Until the set time, something must stop the alarm hammer of a clock from striking. A spring strip does the blocking; you design the arm on the hammer's spindle that it blocks.

Heights are from the front plate's inner face. The spindle is 1.216 mm in diameter, free from 0.1 to 2.5 mm. The strip's tip is 2 mm wide, centred 9.4 mm from the spindle's axis, with its near face 0.8 mm to one side of the radial line. It reaches up to 1.7 mm when blocking and no higher than 0.6 mm when withdrawn.

On the same side stands a 4 mm pillar, 5.4 mm along the line and 3.8 mm off it. When free, the hammer swings 6° toward that side and 8° back. The wound alarm spring presses the arm on the strip with about 0.6 N all day. 20,000 a year, indoor use.

A flat arm pressed on the spindle is enough. I stamp it from 0.6 mm DC01 steel, which bears the edge of a spring strip better than brass would, and nickel plate it against rust.

Set at 1.1 to 1.7 mm high, the arm meets the strip over its full thickness, and the withdrawn tip passes 0.5 mm below it. The arm is 1.2 mm wide and reaches 10.6 mm from the axis, just past the strip's far edge. Its side stands 0.2 mm from the strip, so the hammer can move only about 1.2° before it is held. At full swing the arm still clears the pillar by about 0.6 mm.

Bending at the hub's edge is 0.6 N x 7.9 mm on a section of 0.144 mm³, or 33 N/mm², which is light for this steel. The hub is 3 mm across. Its 1.2 mm bore is shaved, so the press fit holds the angle.

The model, in FreeCAD:

```python
"""Arresting arm. z = 0 is its underside, 1.1 mm above the front plate's inner face."""

import FreeCAD as App
import Part
from FreeCAD import Vector

WHEEL_T = 0.6
ARBOR = 1.2

# Round-ended bar from the centre to (10, 0)
r = 1.2 / 2
outline = Part.Wire([
    Part.LineSegment(Vector(0, -r, 0), Vector(10, -r, 0)).toShape(),
    Part.Arc(Vector(10, -r, 0), Vector(10 + r, 0, 0), Vector(10, r, 0)).toShape(),
    Part.LineSegment(Vector(10, r, 0), Vector(0, r, 0)).toShape(),
    Part.LineSegment(Vector(0, r, 0), Vector(0, -r, 0)).toShape(),
])
bar = Part.Face(outline).extrude(Vector(0, 0, WHEEL_T))

hub = Part.makeCylinder(1.5, WHEEL_T)
bore = Part.makeCylinder(ARBOR / 2, WHEEL_T + 2, Vector(0, 0, -1))

result = hub.fuse(bar).removeSplitter().cut(bore)
Part.show(result)
```
